This part closes a wire-filled stator slot toward the rotor.

- Radii are from the motor's axis. The slot is lined with film, whose inner faces are 3.2 mm apart at radius 21 and 4.3 mm apart at 24.
- The slot opens to the bore through a gap 2 mm wide, from radius 19.7 to 18.6. The rotor turns at 18.15.
- The stack is 50.4 mm long; its liner stands out 2.5 mm at each end.
- It goes in lengthwise, together with the coil, and must keep every wire from the gap and from the steel beside it.
- 240 V winding, up to 150 °C, varnished afterwards.
- 54,000 are needed each year.

A flat strip across the gap would leave a path round its edges from wire to tooth. I fold the film into a U instead, with its round nose toward the bore and its legs inside the liner. The legs follow the slot's flanks to radius 24 and lap the liner by about 3.3 mm, so no wire can work out between the two.

The material is 0.25 mm PPSU film, die-cut and folded hot. It is thin enough to leave room for the copper between the legs, and the U shape stiffens it for pushing in lengthwise.

The nose has a radius of 1.6 mm and settles 0.3 mm into the 2 mm gap. It still stays 0.8 mm behind the bore's surface, clear of the rotor. At 55.4 mm the wedge is as long as the liner, so the overlap continues past both ends of the stack.

CAD program (build123d, mm):

```python
"""Slot wedge. A U of film that closes the slot from inside the liner."""

from math import cos, radians, sin, tan
from build123d import *

FILM = 0.25
SHEET = 0.35
SHEETS = 144
STACK = SHEET * SHEETS
SLOTS = 18
TOOTH_W = 3.6
SLOT_ANGLE = 360 / SLOTS
CUFF = 2.5
WEDGE_CENTRE = 21
WEDGE_END = 24


def polar(r, angle):
    return r * cos(radians(angle)), r * sin(radians(angle))


def slot_half(x, inset=0.0):
    """Half the width of a slot between parallel teeth, x from the axis."""
    half = radians(SLOT_ANGLE / 2)
    return x * tan(half) - (TOOTH_W / 2 + inset) / cos(half)


def nose_radius(inset):
    return slot_half(WEDGE_CENTRE, inset) * cos(radians(SLOT_ANGLE / 2))


def wedge_outline(inset):
    """A round nose toward the bore, with flanks that follow the teeth."""
    r = nose_radius(inset)
    x, y = polar(r, 90 + SLOT_ANGLE / 2)
    with BuildSketch() as sketch:
        with BuildLine():
            nose = ThreePointArc((WEDGE_CENTRE + x, y), (WEDGE_CENTRE - r, 0), (WEDGE_CENTRE + x, -y))
            Polyline(nose @ 1, (WEDGE_END, -slot_half(WEDGE_END, inset)), (WEDGE_END, slot_half(WEDGE_END, inset)), nose @ 0)
        make_face()
    return sketch.sketch


with BuildPart() as wedge:
    with BuildSketch():
        add(wedge_outline(FILM))
        add(wedge_outline(2 * FILM), mode=Mode.SUBTRACT)
    extrude(amount=STACK + 2 * CUFF)

result = wedge.part
```
